- In a robot's hip fork, this side carries the free bearing opposite the drive's output.
- Datum: hip axis; thickness counts outward from the end face of the fork's bridge; x is negative toward the knee.
- Bearing: 37 mm outside, 7 wide, its inner face level with the datum face. Its inner ring slides onto a stub of the drive and is bonded there.
- The bridge's end reaches from x −63 to −91 and is 52 wide. It has M8 threads at x −70, y ±16. Two 8 mm dowels stand 9.5 mm out of it at x −84, y ±19.
- A thigh cover is held by two M3 screws at x −52, y ±12; its inside lies 11 mm from the datum face.
- Radial load about 1.1 kN in any direction; no drive torque.
- 100 a year, used indoors.

With no torque to carry, this cheek only has to hold a bearing in line with the output across the fork. It is milled from 6061-T6, 10 mm thick, which leaves 1 mm under the cover. The bearing seat, dowel holes and inner face are cut in one setting, so the bearing stands square to the bridge.

The seat is 36.99 mm, a light press, and 7 mm deep. Behind it the opening narrows to 35 mm, and that lip stops the bearing.

A crosswise load acts 84 mm from the dowels: 1,100 × 0.084 = 92 N m. Over their 38 mm that is 2.4 kN each, plus 0.55 kN direct, or about 37 MPa on the 8.02 mm holes. The M8 screws are countersunk, as heads would foul the cover.

A 40 mm radius round the bearing runs by tangents to the 52 mm foot. They meet it at x −63 in a shallow inside corner, 13.5° on each side; a crosswise load puts 1,100 × 0.063 = 69 N m on the cheek there, which is under 20 MPa. The cover's M3 threads go right through.

CAD program (build123d, mm):

```python
"""Thigh idler cheek. z counts from the drive's output face, so the datum face, at the bridge's end, lies at z = 113.5."""

import math
from dataclasses import dataclass
from build123d import *

CUT = Mode.SUBTRACT
FACING = {"+x": Rot(0, 90, 0), "-x": Rot(0, -90, 0), "+y": Rot(-90, 0, 0), "-y": Rot(90, 0, 0), "+z": Rot(0, 0, 0), "-z": Rot(180, 0, 0)}
PITCH = {1.6: 0.35, 2: 0.4, 2.5: 0.45, 3: 0.5, 4: 0.7, 5: 0.8, 6: 1, 8: 1.25, 12: 1.75}
CLEAR = {1.6: 1.8, 2: 2.2, 2.5: 2.9, 3: 3.4, 4: 4.5, 5: 5.5, 6: 6.6, 8: 9}
COUNTERBORE = {1.6: 3.5, 2: 4.3, 2.5: 5.1, 3: 6.5, 4: 8.2, 5: 10, 6: 11, 8: 15}
SUNK = 2.24  # head of an ISO 10642 screw, in diameters
EASE = 0.3


def seat(x, y, z, facing="+z"):
    """A place on a face; its z points out of the material."""
    return Pos(x, y, z) * FACING[facing]


def circle_of(pcd, n, z=0, facing="+z", first=0):
    """n seats on a bolt circle about z."""
    return [Rot(0, 0, first + k * 360 / n) * seat(pcd / 2, 0, z, facing) for k in range(n)]


def prism(face, a, b, mode=Mode.ADD, view=Plane.XY):
    """The face, laid in the view's plane and extruded from a to b along its normal."""
    extrude(view.offset(a) * face, amount=b - a, dir=view.z_dir, mode=mode)


def turned(profile, mode=Mode.ADD, at=(Location(),)):
    """A body of revolution about z through points (diameter, z)."""
    solid = Solid.revolve(Face(Wire.make_polygon([(d / 2, 0, z) for d, z in profile])), 360, Axis.Z)
    add([a * solid for a in at], mode=mode)


def tapped(seats, m, depth, blind=True):
    """Threaded holes; a blind one is drilled three pitches deeper."""
    core, end = m - PITCH[m], depth + 3 * PITCH[m]
    turned([(0, 0), (m, 0), (m, -depth), *([(core, -depth), (core, -end), (0, -end)] if blind else [(0, -depth)])], CUT, seats)


def countersunk(seats, m, depth, above=1, run_out=False):
    """run_out: the cone goes on above the seats, into a curved or sloping face."""
    mouth = [(SUNK * m + 2 * above, above)] if run_out else [(SUNK * m, above), (SUNK * m, 0)]
    turned([(0, above), *mouth, (CLEAR[m], (CLEAR[m] - SUNK * m) / 2), (CLEAR[m], -depth), (0, -depth)], CUT, seats)


def reamed(seats, d, depth, through=False):
    """Holes for dowels and pilots, with a lead-in; one that goes through has it at the far end too."""
    far = [(d, EASE - depth), (d + 2 * EASE, -depth)] if through else [(d, -depth)]
    turned([(0, 0), (d + 2 * EASE, 0), (d, -EASE), *far, (0, -depth)], CUT, seats)


BEND = 3.1  # least radius of a cable, in diameters
ARM_LOOM = ((1.7, "red"), (1.5, "yellow"), (1.7, "black"))  # 48 V in two cores of 1 mm2, and the CAN pair
TRUNK = ((3, "blue"), (3.2, "red"), (3.2, "black"), (2.8, "yellow"), (1.7, "orange"))  # Ethernet; 48 V in two cores of 4 mm2; CAN and both stop loops; unswitched 48 V, 1 mm2


def breadth(cores):
    return sum(d for d, _ in cores)


@dataclass(frozen=True)
class Drive:
    ratio: int
    torque: tuple  # rated and peak at the output, N m: the gear's, or the motor's through it at 70 % if that is less; a motor peaks at three times its rating
    od: float
    roller: tuple  # crossed roller bearing: width, pitch circle, pilot, roller; steel of 1.4 or more stands between its raceways and every hole
    output: tuple  # bolt circle, thread, screws
    cup: tuple  # flexspline: pitch diameter, length up to the circular spline, boss, boss thickness, bore
    cup_screws: tuple  # bolt circle, thread, screws, length; in class 12.9 they hold 1.3 times the peak torque or more
    spline: tuple  # circular spline: outside, width, pilot
    bolts: tuple  # bolt circle, thread, screws, length, depth of their seats, kind
    ball: tuple  # rotor and idler bearings: bore, outside, width
    tube: tuple  # cable tube: outside, bore
    seal: tuple  # V-ring: lip, fitted width
    motor: tuple  # outside, stack, length over the windings, stator bore, rotor bore, N m
    winding: tuple  # N m an ampere, ohms between two leads, peak amperes in a phase, and in the bus
    leads: tuple  # the motor's phase leads, the hole for them, and the pitch of their contacts
    can: tuple  # motor housing: outside, bore at the rear, front wall
    plate: tuple  # end plate: floor, bore, brake length, room for the encoders
    plate_screws: tuple  # thread, length
    cap: tuple  # bolt circle, thread, screw length, board, room for its parts, lid
    bus: tuple  # the board's socket: ways, distance from the axis
    loom: tuple  # the cores that pass through

    z_spline = property(lambda d: d.roller[0] + d.cup[1])
    z_wall = property(lambda d: d.z_spline + d.spline[1])
    z_room = property(lambda d: d.z_wall + d.can[2])
    z_stack = property(lambda d: d.z_room + PLAY + (d.motor[2] - d.motor[1]) / 2)
    z_plate = property(lambda d: d.z_room + d.motor[2] + 2 * PLAY)
    z_floor = property(lambda d: d.z_plate + d.plate[0])
    z_balls = property(lambda d: (d.z_wall + LIP, d.z_floor - LIP - WAVE[0] - d.ball[2]))
    z_brake = property(lambda d: d.z_floor + d.plate[2])  # its back
    z_rings = property(lambda d: d.z_board - SENSOR_GAP - RINGS)
    z_board = property(lambda d: d.z_brake + d.plate[3])
    z_cap = property(lambda d: d.z_board + d.cap[3])
    z_loom = property(lambda d: d.z_cap + d.core / 2 + 0.8)  # where it lies over the board
    length = property(lambda d: d.z_cap + d.cap[4] + d.cap[5])
    span = property(lambda d: d.length + PLAY)  # between the cheeks of a fork
    z_ring = property(lambda d: (d.roller[0] - SPIGOT, d.z_spline))  # the link's ring
    gear_bore = property(lambda d: d.spline[2] + LOCATE)
    pilot_bore = property(lambda d: d.roller[2] + LOCATE)
    core = property(lambda d: max(size for size, _ in d.loom))
    loom_way = property(lambda d: breadth(d.loom) + 0.6)
    slot = property(lambda d: min(d.loom_way, d.output[0] / 2 - COUNTERBORE[d.output[1]] - 0.9))  # the loom's way between two of the output's screws
    loom_r = property(lambda d: d.can[0] / 2 + BEND * d.core - 0.5)  # where the loom turns, outside the housing
    notch = property(lambda d: d.loom_way + 2 * GROMMET)
    journal = property(lambda d: d.ball[0] + SNUG)
    ball_seat = property(lambda d: d.ball[1] - SNUG)  # of an idler
    ball_bed = property(lambda d: d.ball[1] + LOCATE)  # of a rotor bearing, whose inner ring is the tight one
    flat = property(lambda d: d.ball[0] / 2 - FLAT)
    z_flats = property(lambda d: ((d.z_spline, d.z_wall), (d.z_floor, d.z_brake + MOTOR_HUB[0])))
    lead_r = property(lambda d: (d.plate[1] - d.leads[1]) / 2 - 0.5)  # where the motor leads pass
    lining = property(lambda d: 2 * d.lead_r - d.leads[1] - 1)  # the brake's disc
    plug_y = property(lambda d: d.lead_r - 0.5)
    plug = property(lambda d: (d.leads[2] + 4.2, d.leads[2] / 2 + 0.5))  # half its length and width


PLAY, LIP, SPIGOT = 0.5, 1, 1.5
RINGS, SENSOR_GAP = 2.5, 1.6
LOCATE = 0.02
SNUG = 0.01  # interference of a ball bearing's seats (k5, N7)
FLAT = 0.35  # ground on each end of a rotor shaft, to drive the wave generator and the brake disc, which retaining compound keeps on
WAVE = (1, 1.8, 0.2, 0.1)  # wave spring: fitted and free height, strip, and how far it is drawn into its seats
MOTOR_HUB = (-1, 0.8)
GROMMET = 1
DRIVE = {
    14: Drive(100, (14, 36), 54, (8, 34.4, 16, 2.5), (25, 3, 6), (35.6, 17, 23, 3, 11), (17, 4, 6, 8), (50, 6, 38), (44, 3, 6, 35, PLAY, "Countersunk screw"), (12, 18, 4), (8, 6), (14, 4.5),
              (50, 7, 12, 35, 26, 0.21), (0.13, 2.6, 4, 3), (1.7, 5, 2.5), (54, 51, 5), (2.5, 41, 7, 5), (2, 5), (45.5, 2, 10, 1, 3.5, 2), (6, 15.25), ARM_LOOM),
    17: Drive(100, (31, 70), 64, (9, 43.4, 20, 3), (32, 4, 6), (43.2, 20, 27.2, 3.5, 11), (19, 5, 6, 10), (60, 6.5, 48), (54, 3, 8, 40, PLAY, "Countersunk screw"), (12, 18, 4), (8, 6), (14, 4.5),
              (60, 10, 18, 42, 32, 0.45), (0.13, 1, 8, 6), (2.1, 6, 3), (64, 61, 5.5), (2.5, 50, 8, 5), (2, 5), (55, 2, 10, 1, 3.5, 2), (8, 19.5), ARM_LOOM),
    20: Drive(120, (63, 113), 74, (10, 51.4, 26, 3), (39, 5, 6), (50.8, 21.5, 32, 4, 16), (24, 5, 8, 12), (70, 7.5, 56), (62, 3, 12, 45, PLAY, "Countersunk screw"), (15, 24, 5), (10, 8), (17, 4.5),
              (70, 10, 18, 50, 40, 0.75), (0.13, 0.6, 10.5, 7.5), (2.1, 6, 3), (74, 71, 6.5), (2.5, 58, 9, 5.4), (2, 6), (64, 2.5, 12, 1.6, 3.5, 2), (10, 23.25), ARM_LOOM),
    32: Drive(160, (212, 484), 116, (13, 79, 46, 5), (62, 6, 8), (81.3, 24, 52, 6, 26), (40, 8, 8, 16), (110, 14, 91), (100, 5, 12, 50, 8.5, "Cap screw"), (25, 37, 7), (19.5, 17), (28, 6),
              (85, 18, 27, 62, 51, 1.9), (0.17, 0.37, 26, 12), (2.7, 7, 3.5), (92, 87, 8), (3, 72, 9, 5.4), (3, 8), (78.5, 3, 16, 1.6, 4.5, 2.5), (12, 30.25), TRUNK),
}


def output_seats(n, z=0, facing="-z"):
    pcd, _, count = DRIVE[n].output
    return circle_of(pcd, count, z, facing, 180 / count)


GROOVE_LINE = 2.2


@dataclass(frozen=True)
class Fork:
    """Two cheeks on a bridge, which lies toward -x of the drive. Two dowels locate each cheek and take its torque; two screws hold it on."""
    size: int
    thick: float
    radius: float
    reach: tuple  # the bridge's near and far face
    sides: tuple  # the cheek's edges there
    screws: tuple  # thread, length, distance from the middle
    dowels: tuple  # diameter, length, distance from the middle
    output: tuple  # kind and length of the screws in the output
    cover: tuple = ()  # thread and length of the cover's screws, and their circle
    stagger: float = 0  # of the screws toward the drive, and of the dowels away from it
    groove: float = 0  # depth of the loom's way in the drive cheek, if it is no slot
    lean: float = 0  # of the fork, against the axis of the drive that hangs under it
    set_back: float = 0  # of that axis

    def foot_seats(self, z, facing):
        return [seat(self.stagger - sum(self.reach) / 2, sum(self.sides) / 2 + s * self.screws[2], z, facing) for s in (-1, 1)]

    def dowel_seats(self, z, facing):
        return [seat(-self.stagger - sum(self.reach) / 2, sum(self.sides) / 2 + s * self.dowels[2], z, facing) for s in (-1, 1)]

    @property
    def dowel_depth(self):
        return self.dowels[1] - self.thick + PLAY

    @property
    def loom_turn(self):
        """Where the loom leaves the cheek's slot for the bridge's groove."""
        return Vector(-self.reach[0] - GROOVE_LINE, sum(self.sides) / 2)

    @property
    def clock(self):
        """The output is turned so that the cable way points there, between its screws."""
        return Rot(0, 0, math.degrees(math.atan(self.loom_turn.Y / self.loom_turn.X)))

    def head_seats(self):
        return [self.clock * s for s in output_seats(self.size, -self.thick)]

    def cover_seats(self, z, facing):
        return [self.clock * Rot(0, 0, a) * seat(self.cover[2] / 2, 0, z, facing) for a in (60, -60)] if self.cover else []


def cheek_blank(f, z0):
    (near, far), (y0, y1) = f.reach, f.sides
    edge = []
    for y, turn in ((y0, 1), (y1, -1)):  # tangents from the bridge's near corners to the round end
        a = math.atan2(y, -near) + turn * math.acos(min(f.radius / math.hypot(near, y), 1))
        edge.append((f.radius * math.cos(a), f.radius * math.sin(a)))
    with BuildSketch() as plan:
        with BuildLine():
            Polyline(edge[0], (-near, y0), (2 - far, y0), (-far, y0 + 2), (-far, y1 - 2), (2 - far, y1), (-near, y1), edge[1])
            ThreePointArc(edge[1], (f.radius, 0), edge[0])
        make_face()
    prism(plan.sketch.face(), z0, z0 + f.thick)


def idler_seat(n, thick):
    d = DRIVE[n]
    turned([(0, d.span), (d.ball[1] + 0.6, d.span), (d.ball_seat, d.span + 0.3), (d.ball_seat, d.span + d.ball[2]), (d.ball[1] - 2, d.span + d.ball[2]), (d.ball[1] - 2, d.span + thick), (0, d.span + thick)], CUT)


def idler_cheek(f):
    top = DRIVE[f.size].span + f.thick
    with BuildPart() as cheek:
        cheek_blank(f, top - f.thick)
        idler_seat(f.size, f.thick)
        reamed(f.dowel_seats(top - f.thick, "-z"), f.dowels[0] + LOCATE, f.thick)
        countersunk(f.foot_seats(top, "+z"), f.screws[0], f.thick)
        if f.cover:
            tapped(f.cover_seats(top, "+z"), f.cover[0], f.thick, False)
    return cheek.part


BIG = DRIVE[32]
TRUNK_WAY = 6  # depth of the trunk's groove in shank and thigh
THIGH_FORK = Fork(32, 10, 40, (63, 91), (-26, 26), (8, 20, 16), (8, 20, 19), ("Countersunk screw", 20), stagger=7, groove=TRUNK_WAY)


def thigh_cover_seats(z, facing):
    return [seat(-52, y, z, facing) for y in (-12, 12)]


class HousedDrive(Drive):
    """A bought actuator in a drum of its link. Its output flange and its idler's stub are those of size 14."""
    length = 53.5


DRIVE[11] = HousedDrive(**vars(DRIVE[14]) | {"torque": (8.9, 11), "od": 47})  # the wrist roll
blank = idler_cheek(THIGH_FORK)
z = BIG.span + THIGH_FORK.thick
facing = "+z"

with BuildPart() as cheek:
    add(blank)
    tapped(thigh_cover_seats(z, facing), 3, THIGH_FORK.thick, False)

result = cheek.part
```
